Axle for the arm of a bench tester: it passes through both sides of a forked beam and the ball bearings between them. Distances run from the outside of the beam's front side.
- Front side: 5 mm hole up to 4.5 mm.
- Clamped stack, 4.5 to 23 mm: washer, bearing, spacer, bearing, all for a 5 mm shaft. Only the bearings' inner rings, 7.5 mm across, may be touched.
- Rear side: from 24 to 30 mm, with an 8 mm hole.
- Nut: M5, 2.5 mm high, on the outside of the front side, tightened to 2 N·m. It must clamp the stack without spreading or pinching the fork.
- The screw goes in from behind, and must be held from there while the nut turns.
- Load across it: about 70 N with the arm held up.
- The arm swings 25°, about 50 times a day, for ten years. Alcohol wipes.
- Two per tester, 600 a year.

The fork stays free because the head is a plain round that slides in the rear hole. It is 7.96 mm across for an 8 mm hole, and pulls against the last inner ring, not against the beam. So tightening the nut can't draw the sides together. A step 7 mm across and 0.5 mm long keeps the head off the bearing's outer ring.

The shank is 27 mm long: 23 mm to the last bearing, 2.5 mm for the nut and 1.5 mm beyond it. Only its last 5.5 mm is threaded, so a plain 4.98 mm journal runs through both bearings and 3 mm into the front side.

At 2 N·m the nut pulls 2/(0.2 x 0.005) = 2,000 N, or 141 MPa on the thread's 14.2 mm². Stainless steel 17-4PH, bought aged, carries this with a wide margin. Thread, journal and head are turned in one holding, so they run true. A 1.2 mm slot in the head takes a screwdriver.

The part in build123d (millimetres):

```python
"""Pivot screw. Origin under the head, 23 mm from the outside of the beam's front side; z points to the rear. Its nut, at 2 N m, clamps both inner rings, spacer and washer to the front side."""

from build123d import *

BEARING_695 = (5, 13, 4)
DRIVER_SLOT = (1.2, 1.2)  # width, depth
RUN = 0.04  # play of running fits, off the shaft
SLIP = 0.02  # play of bearing rings on journals and in sliding seats
PIVOT_SHANK_L, PIVOT_BEVEL = 27, 0.5
PIVOT_HEAD_D, PIVOT_HEAD_L = 8, 9  # the head slides in the beam's rear side, so the nut neither spreads nor pinches the fork
PIVOT_ABUTMENT_D = 7
SPACER_NOSE = 0.5
UNDER_PLANE = (Align.CENTER, Align.CENTER, Align.MAX)


def turn(*outline):
    """Revolves an outline of (diameter, z) corners about z."""
    with BuildSketch(Plane.XZ) as half:
        Polygon(*[(d / 2, z) for d, z in outline], align=None)
    revolve(half.sketch, Axis.Z)


def driver_slot(z, length):
    with Locations((0, 0, z)):
        Box(length + 1, *DRIVER_SLOT, align=UNDER_PLANE, mode=Mode.SUBTRACT)


journal, head = BEARING_695[0] - SLIP, PIVOT_HEAD_D - RUN
with BuildPart() as screw:
    turn((0, -PIVOT_SHANK_L), (journal - 2 * PIVOT_BEVEL, -PIVOT_SHANK_L), (journal, PIVOT_BEVEL - PIVOT_SHANK_L), (journal, 0),  # M5 at the tip
         (PIVOT_ABUTMENT_D, 0), (PIVOT_ABUTMENT_D, SPACER_NOSE), (head, SPACER_NOSE + PIVOT_BEVEL),
         (head, PIVOT_HEAD_L - PIVOT_BEVEL), (head - 2 * PIVOT_BEVEL, PIVOT_HEAD_L), (0, PIVOT_HEAD_L))
    driver_slot(PIVOT_HEAD_L, PIVOT_HEAD_D)

result = screw.part
```
